A clear guard round a turning plate store needs its top closed, so that users can see in but not reach in. From the middle of the guard, whose outer faces measure 400 x 386 mm, M4 threads in aluminium face upward at (±182.5, -165.5), (±182.5, 175.5) and (±192.5, -185.5). A safety switch of 14 x 60 x 20 mm hangs below at (-160, -146), with M4 threads 20 mm to the front and back of that point. Large washers, 12 mm across, are available for the screws. The room runs from 10 to 40 °C, and the guard is wiped daily with 70% ethanol. Build rate: 150 instruments a year.

Ethanol crazes acrylic, so the sheet is polycarbonate, 5 mm thick, routed to 400 x 386 mm to lie flush with the guard's faces. It weighs 400 x 386 x 5 mm³ x 1.2 g/cm³ = 0.93 kg.

Eight plain 4.5 mm holes take the screws, six for the frame and two for the switch. Polycarbonate grows more than aluminium: over the 267 mm from the middle to a front corner hole and 20 K, from a workshop at 20 °C to the hottest room, the difference is 267 x 42e-6 x 20 = 0.22 mm. The holes leave 0.25 mm round an M4 screw, so the sheet can move.

The two front corner holes lie only 7.5 mm from the edges. There the large washers matter, because they spread the pressure, and the screws should be tightened lightly.

CAD program (build123d, mm):

```python
"""Roof."""

from build123d import *

CLEAR = {3: 3.4, 4: 4.5, 5: 5.5, 6: 6.6, 8: 9}
GUARD_W = 400
GUARD_L = 386
PANE = 5
JAMB = 15
BLOCK = 25
GX, GY = GUARD_W / 2, GUARD_L / 2
BLOCK_X, BLOCK_YS = GX - PANE - BLOCK / 2, (JAMB + BLOCK / 2 - GY, GY - PANE - BLOCK / 2)
BLOCKS = [(x, y) for x in (-BLOCK_X, BLOCK_X) for y in BLOCK_YS]
JAMBS = [(x, JAMB / 2 - GY) for x in (JAMB / 2 - GX, GX - JAMB / 2)]
SWITCH_X = -160
SWITCH_Y = -146
SWITCH_PITCH = 40
UP = Rot(0, 0, 0)


def moved(place, points):
    return [tuple((place * Pos(*p)).position)[:2] for p in points]


def seats(points, z, way=UP):
    """Places on a level face; way is the side that the screws come from."""
    return [Pos(x, y, z) * way for x, y in points]


SWITCH_HOLES = [(0, -SWITCH_PITCH / 2), (0, SWITCH_PITCH / 2)]
SWITCH_SCREWS = moved(Pos(SWITCH_X, SWITCH_Y), SWITCH_HOLES)


def drill(d, places, depth=None):
    with Locations(*places):
        Hole(d / 2, depth)


def pane(shape, d, holes):
    with BuildPart() as sheet:
        extrude(shape, PANE, dir=(0, 0, 1))
        drill(d, seats(holes, PANE))
    return sheet.part


with BuildSketch() as shape:
    Rectangle(GUARD_W, GUARD_L)

result = pane(shape.sketch, CLEAR[4], BLOCKS + JAMBS + SWITCH_SCREWS)
```
